Nickel-plated brass inserts, 7.5 mm in diameter and knurled, queue in a lane 8 mm wide. A pad on a small air cylinder has to press one of them against the far wall, 40 times a minute, without marking it. Design that pad.

Measure from the end of the cylinder's rod at rest. The rod is 6 mm in diameter with an M3 thread 8 mm deep. The guide's wall begins at 9.5 mm and ends at the lane, at 17.5 mm; through it runs a 4.3 mm hole on the rod's axis. An insert pressed to the far wall has its near side at 18 mm.

The stroke is 5 mm and the push 56 N. At rest nothing may stand in the lane. In an empty lane the pad makes its full stroke. The air is dry and clean. Quantity: 60 a year, plus spares.

The pad must be softer than the plating, slide in a metal hole without oil, and carry 56 N. Acetal does all three. It is turned from rod in one piece with its own M3 stud, 6 mm long, so the only joint that can come loose is the thread in the cylinder's rod. Unscrewed by more than two turns, or 1 mm, the pad would stand in the lane at rest, so the stud goes in with a thread lock made for plastic screws.

The shank is 4 mm, leaving 0.15 mm all round in the hole. It is 16.5 mm long, so at rest its tip lies 1 mm behind the lane. It meets the insert after 1.5 mm, which leaves 3.5 mm of stroke for wear.

The push passes through the shoulder, not the thread. Around an M3 hole that ring has π/4 × (4² − 3²) = 5.5 mm², so the pressure is about 10 MPa, low for acetal. A relief 2.3 mm in diameter and 1.1 mm wide behind the thread lets the shoulder seat fully. A 0.4 mm chamfer keeps the tip from catching in the hole.

CAD program (CadQuery, mm):

```python
"""Stop pad."""

import cadquery as cq

PITCH = {3: 0.5, 4: 0.7, 5: 0.8, 6: 1, 8: 1.25, 10: 1.5, 12: 1.75}  # ISO 261, coarse
PAD_D = 4
PAD_L = 16.5
PAD_STUD = 6
PAD_RELIEF = (2.3, 1.1)
PAD_CHAMFER = 0.4


def spun(points):
    """Revolves a half section, given as (radius, height), about z."""
    return cq.Workplane("XZ").polyline(points).close().revolve(360, (0, 0), (0, 1))


def stud_section(size, length, pitch, relief):
    """Half section of a threaded stud under z = 0, from its tip to the shoulder; relief: diameter and width."""
    return [
        (size / 2 - 0.7 * pitch, -length),
        (size / 2, 0.7 * pitch - length),
        (size / 2, -relief[1]),
        (relief[0] / 2, -relief[1]),
        (relief[0] / 2, 0),
    ]


pad = spun([
    (0, -PAD_STUD),
    *stud_section(3, PAD_STUD, PITCH[3], PAD_RELIEF),
    (PAD_D / 2, 0),
    (PAD_D / 2, PAD_L - PAD_CHAMFER),
    (PAD_D / 2 - PAD_CHAMFER, PAD_L),
    (0, PAD_L),
])

result = pad
```
